A pair of identical rings seals the lower displacer of a helium refrigerator, where the temperature falls from room level to about 80 K. Design the ring.
- Bore: honed steel, 36 mm.
- Groove: root 28.6 mm, width 3.4 mm, in a one-piece body of 35.6 mm. Both rings lie in it, one on the other.
- A steel expander, 30 mm across outside and 3.2 mm wide, lies behind the pair and presses it outward.
- The rings enter the bore through a funnel that opens to 43 mm. They must not slip out of the groove before that.
- Motion: 25 mm stroke, 120 a minute, without oil.
- Pressure difference: about half a bar.
- 600 rings a year.

PTFE runs dry and stays usable at 80 K, but it shrinks by about 2% on the way down, against 0.3% for steel. A whole ring of 36 mm would come loose by some 0.6 mm. I therefore split it, so the expander can keep it against the bore. The split also lets it open over the one-piece body. The PTFE must be a filled seal grade: at 120 double strokes of 25 mm a minute the ring slides 6 m a minute, or 8.6 km a day, and unfilled PTFE would soon wear away. The filler makes it shrink rather less than the 2%.

The ring is turned to 36 mm outside and 30 mm inside, then slit 0.6 mm wide. Two rings of 1.6 mm fill 3.2 of the groove's 3.4 mm, so they stay free to move. Fitted with their splits opposite, each ring covers the other's gap, and the expander closes both from behind.

The 3 mm radial thickness sits deep in the groove. Even when the ring springs open before entry, it stays there until the funnel closes it.

CAD program (CadQuery, mm):

```python
"""Second seal."""

import cadquery as cq

BORE_2 = 36
SPLIT = 0.6
RING_W = 1.6
RING_T = 3

# two rings with their splits opposite; the expander covers both from behind
seal = cq.Workplane("XY").circle(BORE_2 / 2).circle(BORE_2 / 2 - RING_T).extrude(RING_W)

split = (
    cq.Workplane("XY", origin=(-BORE_2 / 2, 0, 0))
    .box(BORE_2 / 2, SPLIT, RING_W, centered=(True, True, False))
)

result = seal.cut(split)
```
